Behind the moving housing of a laboratory evaporator, a cover must close in 230 V parts and carry the electronics, 4,000 a year. With x right from the middle, y forward from the unit's back and z up, it meets the housing's rim at y = 24, 170 mm wide from z = 166 to 576 and widened by a 160 mm disc round (65, 420), and M4 spacers at y = 5, (±77.5, 567.5) and (-77.5, 176); a 74 mm cap turns flush with the back at (65, 420), and a fixed column, x = -71 to 78, enters from below to z = 316, 5.5 mm from the back. It holds a C14 inlet at (40, 539) and RJ45 jacks at (-25, 531) and (-1.5, 531), all snapping into 2 mm panels, an M11 socket at (-49, 531), a supply with holes 95.2 x 44.4 mm apart round (-25, 472), a board with holes 84 x 72 mm apart round (-28, 380), and a foam strip 1.5 mm thick in the top seam. Three cable clips, on 3.5 mm tapping screws at (50, 345), (72, 512) and (-62, 512), hold the cable loop to the lift's motor, the mains wires and the speed dial's wires. Outside go two rating labels of 54 x 24 mm at (40, 496.5) and (-36.5, 458.5) and a notice of 61 x 20 mm at (-33.5, 419), with room for a second at (-33.5, 383).

Mains parts sit right behind this wall, so it is moulded in flame-retardant PC-ABS V0, which also insulates. Moulding forms the posts, recesses and ribs in the same shot, and at 4,000 a year that saves brackets and their screws.

- **Wall:** 3 mm, which leaves 2.5 mm to the column. The floor is cut open round the column.
- **Sockets:** inlet and jacks lie in recesses 2.5 mm deep whose floors are 2 mm thick, as their catches need.
- **Electronics:** eight posts hold supply and board 9 mm off the wall, all above the column's highest reach.
- **Cap:** it extends to x = 102, past the side wall at 85. The outline therefore bulges to an 86 mm round there, with a 75.6 mm hole.
- **Seam:** five ribs reach 3 mm into the housing and line up the long sides, where there are no screws. A rebate 1 mm deep squeezes the foam strip by 0.5 mm against drips from above.

CAD program (CadQuery, mm):

```python
"""Rear cover."""

from math import hypot, radians, sqrt, tan
import cadquery as cq

WALL = 3
COLUMN_LEFT = -71
COLUMN_RIGHT = 78
COLUMN_GAP = 2.5
WIDTH = 170
BOTTOM = 166
TOP = 576
SEAM = 24
PIVOT_X = 65
PIVOT_Z = 420
BULGE_D = 86
CAP_D = 74
COVER_SCREWS = [(-77.5, 567.5), (77.5, 567.5), (-77.5, 176)]
COVER_SEAT = 5
COVER_TABS = [(-1, 250), (-1, 400), (-1, 550), (1, 340), (1, 490)]  # side and height of the ribs that locate the cover
RECESS_W, RECESS_H, RECESS_DEPTH = 86, 13, 20
INLET, SOCKET, BLANKS, BLANK = (40, 539), (-49, 531), [(-25, 531), (-1.5, 531)], 17
LABEL_DEPTH, PLATE_LABEL, STRIP_LABEL = 0.4, (54, 24), (61, 20)
PLATE_LABELS, STRIP_LABELS = [(40, 496.5), (-36.5, 458.5)], [(-33.5, 419), (-33.5, 383)]
GASKET_W = 2
GASKET_ROOM = 1
GASKET_END = 555
COVER_CLAMPS = [(50, 345), (72, 512), (-62, 512)]  # for the lift's loop, the mains wires and the dial's wires
PORT_DEPTH, PORT_T, SOCKET_DEPTH, INLET_FACE = 2.5, 2, 1.2, (31, 36)  # the sockets lie in recesses
JACK_BODY = 15
POST_TOP = 12  # the posts of supply and board
SUPPLY, SUPPLY_HOLES = (-25, 472), [(47.6 * i, 22.2 * k) for i in (-1, 1) for k in (-1, 1)]
BOARD = (-28, 380)
BOARD_HOLES = [(42 * i, 36 * k) for i in (-1, 1) for k in (-1, 1)]
COVER_POSTS = [(c[0] + x, c[1] + z) for c, holes in ((SUPPLY, SUPPLY_HOLES), (BOARD, BOARD_HOLES)) for x, z in holes]


def facing(y):
    """The upright plane at y, with x to the right and z up; its normal points to the back, toward -y."""
    return cq.Workplane("XZ", origin=(0, y, 0))


def post(place, y0, y1, d, draft=0):
    """A round along y from y0, where it is d across, that widens toward y1 by draft degrees."""
    start, way = cq.Vector(place[0], y0, place[1]), cq.Vector(0, y1 - y0, 0)
    if not draft:
        return cq.Solid.makeCylinder(d / 2, way.Length, start, way)
    return cq.Solid.makeCone(d / 2, d / 2 + way.Length * tan(radians(draft)), way.Length, start, way)


def plate(places, w, h, r, y0, y1):
    """Straight blocks from y0 to y1 with rounded corners."""
    return facing(y1).pushPoints(places).rect(w, h).extrude(y1 - y0).edges("|Y").fillet(r)


def frustum(*rows):
    """A block along y through two rows (y, left, right, bottom, top, corner radius)."""
    wires = []
    for y, x0, x1, z0, z1, r in rows:
        wire = facing(y).center((x0 + x1) / 2, (z0 + z1) / 2).rect(x1 - x0, z1 - z0).val()
        wires.append(wire.fillet2D(r, wire.Vertices()) if r else wire)
    return cq.Workplane(obj=cq.Solid.makeLoft(wires, True))


def flared(place, w, h, r, y0, y1, draft):
    """A block along y from y0, where it is w by h, that widens toward y1 by draft degrees."""
    x, z = place
    growth = abs(y1 - y0) * tan(radians(draft))
    return frustum(*[
        (y, x - w / 2 - g, x + w / 2 + g, z - h / 2 - g, z + h / 2 + g, r + g if r else 0)
        for y, g in ((y0, 0), (y1, growth))
    ])


PIVOT = (PIVOT_X, PIVOT_Z)


def corner_block(x, z, reach):
    """A boss that fills the corner round a cover screw, to reach beyond the screw."""
    place = (x + (10 - reach) * x / abs(x), z + (10 - reach) * (1 if z > PIVOT_Z else -1))
    return flared(place, 20, 20, reach - 0.1, COVER_SEAT, 0, 1)


def cover_outline(y, inset, draft):
    """The cover's outline at y, with the bulge round the pivot, drawn in by draft."""
    side = WIDTH / 2 - inset - draft
    low, high = BOTTOM + inset + draft, TOP - inset - draft
    r = max(4.5 - inset, 2.5) - draft
    bulge = BULGE_D / 2 - inset - draft
    blend = 3 + draft  # between side and bulge
    dx = side + blend - PIVOT_X
    dz = sqrt((bulge + blend) ** 2 - dx**2)
    k = bulge / hypot(dx, dz)
    return (
        facing(y)
        .moveTo(r - side, low)
        .lineTo(side - r, low)
        .tangentArcPoint((side, low + r), relative=False)
        .lineTo(side, PIVOT_Z - dz)
        .tangentArcPoint((PIVOT_X + k * dx, PIVOT_Z - k * dz), relative=False)
        .threePointArc((PIVOT_X + bulge, PIVOT_Z), (PIVOT_X + k * dx, PIVOT_Z + k * dz))
        .tangentArcPoint((side, PIVOT_Z + dz), relative=False)
        .lineTo(side, high - r)
        .tangentArcPoint((side - r, high), relative=False)
        .lineTo(r - side, high)
        .tangentArcPoint((-side, high - r), relative=False)
        .lineTo(-side, low + r)
        .tangentArcPoint((r - side, low), relative=False)
        .close()
        .val()
    )


def cover_body(inset):
    draft = (SEAM - inset) * tan(radians(1))
    outlines = [cover_outline(SEAM, inset, 0), cover_outline(inset, inset, draft)]
    body = cq.Workplane(obj=cq.Solid.makeLoft(outlines, True))
    body = body.faces("<Y").edges().fillet(1 if inset else 2)
    half, floor = RECESS_W / 2 + inset, TOP - RECESS_H - inset
    body = body.cut(frustum(
        (-1, -half, half, floor, TOP + 10, 2 + inset),
        (RECESS_DEPTH + inset, 0.5 - half, half - 0.5, floor + 0.5, TOP + 10, 2 + inset),
    ))
    if not inset:  # the recess's rim
        body = body.edges(cq.selectors.NearestToPointSelector((0, 0, floor))).fillet(1)
    return body


def cover_wells():
    """The recesses for screws and sockets, with bevelled mouths."""
    wells = []
    ports = [(INLET, INLET_FACE[0] + 0.6, INLET_FACE[1] + 0.6, 2.3), *[(p, BLANK + 0.8, BLANK + 0.8, 0.8) for p in BLANKS]]
    for p, w, h, r in ports:
        wells += [plate([p], w, h, r, -0.5, PORT_DEPTH), flared(p, w, h, r, 0.4, -0.5, 45)]
    for p, depth, d in [(SOCKET, SOCKET_DEPTH, 14.2), *[(p, WALL, 8.4) for p in COVER_SCREWS]]:
        wells += [post(p, depth, -1, d, 2), post(p, 0.5, -0.5, d, 45)]
    return wells


def gasket_band(width, thickness):
    """The rebate for the foam strip, along the top of the cover's rim."""
    y = SEAM - GASKET_ROOM
    outer, inner = [
        plate([(0, (BOTTOM + TOP) / 2)], WIDTH - 2 * inset, TOP - BOTTOM - 2 * inset, radius, y, y + thickness)
        for inset, radius in ((1, 3.5), (1 + width, 2.5))
    ]
    top = cq.Workplane().box(WIDTH, 2 * SEAM, TOP - GASKET_END, centered=(True, False, False)).translate((0, 0, GASKET_END))
    return outer.cut(inner).intersect(top)


def make_rear_cover():
    bosses = cq.Workplane()
    for x, z in COVER_SCREWS:
        bosses = bosses.union(corner_block(x, z, 6.2))
    for places, d, hole in ((COVER_CLAMPS, 7.5, 2.8), (COVER_POSTS, 6, 2.3)):
        for p in places:
            bosses = bosses.union(post(p, POST_TOP, 0, d, 1)).cut(post(p, POST_TOP, WALL, hole))
    # floors of the sockets' recesses
    bosses = bosses.union(plate([INLET], INLET_FACE[0] + 5, INLET_FACE[1] + 7, 3, PORT_DEPTH, PORT_DEPTH + PORT_T))
    bosses = bosses.union(plate(BLANKS, BLANK + 4, BLANK + 4, 2, PORT_DEPTH, PORT_DEPTH + PORT_T))

    cover = cover_body(0).cut(cover_body(WALL).cut(bosses))
    for tool in [*cover_wells(), gasket_band(GASKET_W + 1, GASKET_ROOM), *[post(p, WALL, COVER_SEAT, 4.5) for p in COVER_SCREWS]]:
        cover = cover.cut(tool)

    for side, z in COVER_TABS:
        for end, width in ((SEAM + 3, 3.2), (SEAM, 5.5)):
            place = (side * (WIDTH / 2 - WALL - 3.5 + width / 2), z)
            cover = cover.union(flared(place, width, 1.3, 0, end, end - 4 if end > SEAM else 2, 0.6))

    # the opening round the column
    left, right = COLUMN_LEFT - COLUMN_GAP, COLUMN_RIGHT + COLUMN_GAP
    cover = cover.cut(
        cq.Workplane("XY", origin=(0, 0, BOTTOM - 1))
        .polyline([(left, WALL), (right, WALL), (right + 1, SEAM), (left - 1, SEAM)])
        .close()
        .extrude(6)
    )

    cover = cover.cut(post(PIVOT, 0, WALL, CAP_D + 1.6)).cut(post(SOCKET, 0, WALL, 11.2))

    cover = cover.cut(plate([INLET], 27.5, 32, 1.5, PORT_DEPTH, PORT_DEPTH + PORT_T))  # IEC 60320 C14 inlet with fuse
    cover = cover.cut(facing(PORT_DEPTH + PORT_T).pushPoints(BLANKS).rect(JACK_BODY + 0.2, JACK_BODY + 0.2).extrude(PORT_T))

    for places, (w, h) in ((PLATE_LABELS, PLATE_LABEL), (STRIP_LABELS, STRIP_LABEL)):
        cover = cover.cut(plate(places, w + 1, h + 1, 2, 0, LABEL_DEPTH))
    return cover


result = make_rear_cover()
```
